The yoke leads a solenoid's flux round the outside of the coil, from the core's flange to a steel washer at the other end.

- It stands in an aluminium housing with a 32 mm bore.
- Inside it is a moulded coil, 27.8 mm across and 37.6 mm long.
- The washer and the core's flange must be 38 mm apart, to ±0.02 mm, because this length helps to set the gap between the poles.
- The armature's pole area is 172 mm², at about 1.2 T as the stroke begins. The yoke should not be the tightest place for the flux.
- It passes on the clamping force of the stack, 4.5 kN.
- The field must fall away when the current stops.
- Dry air at up to 80 °C. We need 2,000 a year.

A plain tube fills the space between coil and housing. Its outside is 31.9, which slides into the 32 bore, and its inside is 28, which leaves 0.1 round the coil.

That gives a section of 183 mm², slightly more than the pole's 172, so the flux density stays near 1.1 T when the pole has 1.2. The clamping force adds 4,500 / 183 = 25 MPa.

The length is 38, so the yoke, not the 37.6 coil, carries the clamp. I start from C10C bar, bore it, turn the outside and face both ends; turning holds the ±0.02. The steel is low in carbon, and an anneal after cutting makes it magnetically soft, so little field remains after switch-off. Nickel plating protects it from rust.

CAD program (CadQuery, mm):

```python
"""Yoke."""

import cadquery as cq

CAN_D = 32
YOKE_L = 38
YOKE_BORE = 28
PLAY = 0.1

IRON_D = CAN_D - PLAY

result = cq.Workplane("XY").circle(IRON_D / 2).circle(YOKE_BORE / 2).extrude(YOKE_L)
```
